A walking trainer presses each driven wheel on the floor with a spring. This part is the swinging arm that carries the gearmotor. Positions are x forward, z up from the floor under the axle, y outward from the centreline.

- Hinge: a bush housing of 30 mm outside diameter at x 300, z 75, from y 320 to y 347.
- Gearmotor: output axis at x 0, z 100; mounting face at y 326, facing outward; pilot 50 mm; four M8 threads at ±42 along and ±24 up. Brake torque 30 N m.
- Tyre: middle at y 360.5, load 485 N.
- Spring: 300 N, axis at x -123, y 346.5, lower end at z 70, on a 5 mm steel tab. A 14 mm guide pin hangs from the frame through the spring and a slot in the tab, and holds the arm against the tyre's side loads.
- Frame: a flat underside at z 155 above the spring. The wheel may rise 12 mm, then the arm must stop there.

Keep everything over 30 mm from the floor. 300 a year.

Hinge, motor and spring line up behind one another, so a flat plate bolted to the gearbox face can do the whole job: 6 mm S355, laser-cut.

In its own plane it is hardly loaded. At the axle, spring and brake give 300 × 0.123 + 30 = 67 N m, under 20 MPa even beside the pilot hole. Thickness is set by the tyre, whose middle is 31.5 mm outboard of the plate's. The 15 N m of twist leans the wheel by about 0.5° at 6 mm; at 4 mm it would be three times that. Sideways the plate is soft, so it needs the spring's guide pin to hold it against the tyre's side loads.

The pilot hole is 50.3 mm and centres the gearbox; four 9 mm holes take its screws. The hinge housing is welded into a reamed 30 mm hole with about 9 mm of metal round it. Over the spring, a rounded horn reaches z 138. It meets the frame after 17 mm, which is 17 × 300/423 = 12 mm at the wheel. The lower edge stays above z 50.

CAD program (FreeCAD, mm):

```python
"""Motor plate, drawn flat: x is forward from the axle, y is the height over the floor, and z = 0 is the middle of its thickness."""

import math
import FreeCAD as App
import Part
from FreeCAD import Vector

SIDES = -1, 1
CLEARANCE = {3: 3.4, 4: 4.5, 5: 5.5, 6: 6.6, 8: 9}  # ISO 273 medium


def tan(degrees):
    return math.tan(math.radians(degrees))


RAIL_END_X = -50
RAIL_END_Z = 386
RAIL_SLOPE = 69
PLATE = 5
LEG = 40
LEG_Z = 175
LEG_TOP = LEG_Z + LEG / 2
LEG_LOW = LEG_Z - LEG / 2
WHEEL_D = 200
AXLE_Z = WHEEL_D / 2
GEARBOX, GEARBOX_BOLTS, GEARBOX_PILOT = (124, 55, 76), (84, 48), 50
SWING_PIVOT, SWING_T, SWING_H, SWING_END_R, SWING_WAIST_X, SWING_TAIL = (300, 75), 6, 72, 24, 110, 22
HORN_Z, HORN_R = 123, 15  # meets the frame above the spring when the wheel has risen 12
SPRING_FITTED = 85
BOSS_D = 30


def outline(corners, radii):
    """A face through the corners, each rounded by its radius."""
    points = [Vector(x, y, 0) for x, y in corners]
    ends, arcs = [], []
    for i, (corner, radius) in enumerate(zip(points, radii)):
        if not radius:
            ends.append((corner, corner))
            arcs.append(None)
            continue
        back = (points[i - 1] - corner).normalize()
        ahead = (points[(i + 1) % len(points)] - corner).normalize()
        half = back.getAngle(ahead) / 2
        reach = radius / math.tan(half)
        start, end = corner + back * reach, corner + ahead * reach
        middle = corner + (back + ahead).normalize() * (radius / math.sin(half) - radius)
        ends.append((start, end))
        arcs.append(Part.Arc(start, middle, end).toShape())
    edges = []
    for i, arc in enumerate(arcs):
        if arc:
            edges.append(arc)
        edges.append(Part.LineSegment(ends[i][1], ends[(i + 1) % len(ends)][0]).toShape())
    return Part.Face(Part.Wire(edges))


def plate(face, thickness):
    """A flat piece, half on each side of z = 0."""
    return face.translated(Vector(0, 0, -thickness / 2)).extrude(Vector(0, 0, thickness))


def through(points, d, thickness):
    return [Part.makeCylinder(d / 2, thickness, Vector(x, y, -thickness / 2)) for x, y in points]


def grid(dx, dy):
    return [(i * dx / 2, j * dy / 2) for i in SIDES for j in SIDES]


def rail_x(z):
    """x at the height z on a sloping line of the frame; it sets the spring's place."""
    return RAIL_END_X + (z - RAIL_END_Z) / tan(RAIL_SLOPE)


REAR_OUTRIGGER_X = rail_x(LEG_TOP)
SPRING_X = REAR_OUTRIGGER_X
SEAT_Z = LEG_LOW - SPRING_FITTED  # the spring's lower end
SWING_HOLES = through([SWING_PIVOT], BOSS_D, SWING_T)


def make_motor_plate():
    (x, z), rear, top = SWING_PIVOT, SPRING_X - SWING_TAIL, AXLE_Z + SWING_H / 2
    corners = [(rear, SEAT_Z - 2 * PLATE), (x + SWING_END_R, z - SWING_END_R), (x + SWING_END_R, z + SWING_END_R - 4), (SWING_WAIST_X, top), (-GEARBOX[0] / 2, top), (rear, HORN_Z)]
    body = plate(outline(corners, (5, 18, 18, 0, 0, 5)), SWING_T)
    horn = Part.makeCylinder(HORN_R, SWING_T, Vector(SPRING_X, HORN_Z, -SWING_T / 2))
    body = body.fuse(horn).removeSplitter()
    pilot = through([(0, AXLE_Z)], GEARBOX_PILOT + 0.3, SWING_T)
    bolts = through([(u, AXLE_Z + v) for u, v in grid(*GEARBOX_BOLTS)], CLEARANCE[8], SWING_T)
    return body.cut(pilot + SWING_HOLES + bolts)


result = make_motor_plate()
Part.show(result)
```
